An angle bracket carries a robot's gripper, and its corner needs stiffening. The origin is the bracket's inside corner, 3 mm to one side of its centre line.

- Leg and flange are 6 mm mild steel, 90 mm wide, at 90 degrees, with an 8 mm inside bend radius.
- On the centre line the flange reaches 76 mm from the leg, and the leg runs 156 mm from the flange.
- The leg has a slot on the centre line, 6.2 mm wide and 16.2 mm long, centred 62 mm from the flange. The gripper's body lies flat against the leg's far side, so nothing may come through.
- Screws hold the flange at 21 and 42 mm from the leg, 25 mm to each side of the centre line. Their heads must stay reachable.
- The gripper's axis is 38.5 mm beyond the leg's inner face. When the robot brakes, 110 N acts there and 60 N another 100 mm further out, both parallel to the leg.
- The bracket is zinc plated afterwards. 300 a year.

110 N at 35.5 mm from the middle of the leg's thickness and 60 N at 135.5 mm bring 12 N m into the corner. The bent plate can carry that but flexes, and a flat triangle standing on edge in the corner stops it from folding. One on the centre line is enough, and leaves the screws on both sides free.

It is laser cut from 6 mm S235, which welds readily to the bracket and takes the same plating. No bending or machining follows.

One edge reaches 76 mm from the corner and supports the flange to its end; the other runs 79 mm down the leg. Both tips are cut blunt at 3 mm, since a sharp point would burn away in welding. The inner corner is snipped by 15 mm, well clear of the bend's 8 mm radius.

A tenon, 16 mm long, fits the leg's slot and sets the gusset's place without a jig. It is 5 mm deep in a 6 mm leg, so it stays 1 mm short of the gripper's body.

The model, in FreeCAD:

```python
"""Gusset. Flat on z = 0, with the bracket's inside corner at x = y = 0 and its centre line at z = 3."""

import FreeCAD as App
import Part
from FreeCAD import Vector

BRACKET_T = 6
FLANGE_LONG = 82
GUSSET_T, GUSSET_L, GUSSET_H, GUSSET_TIP, GUSSET_SNIP = 6, FLANGE_LONG - BRACKET_T, 79, 3, 15
TENON_W = 16
TENON_L = 5
TENON_DROP = 62

outline = Part.makePolygon([
    Vector(0, -GUSSET_SNIP, 0),
    Vector(-GUSSET_SNIP, 0, 0),
    Vector(-GUSSET_L, 0, 0),
    Vector(-GUSSET_L, -GUSSET_TIP, 0),
    Vector(-GUSSET_TIP, -GUSSET_H, 0),
    Vector(0, -GUSSET_H, 0),
    Vector(0, -TENON_DROP - TENON_W / 2, 0),
    Vector(TENON_L, -TENON_DROP - TENON_W / 2, 0),
    Vector(TENON_L, -TENON_DROP + TENON_W / 2, 0),
    Vector(0, -TENON_DROP + TENON_W / 2, 0),
    Vector(0, -GUSSET_SNIP, 0),
])
gusset = Part.Face(outline).extrude(Vector(0, 0, GUSSET_T))

result = gusset
Part.show(result)
```
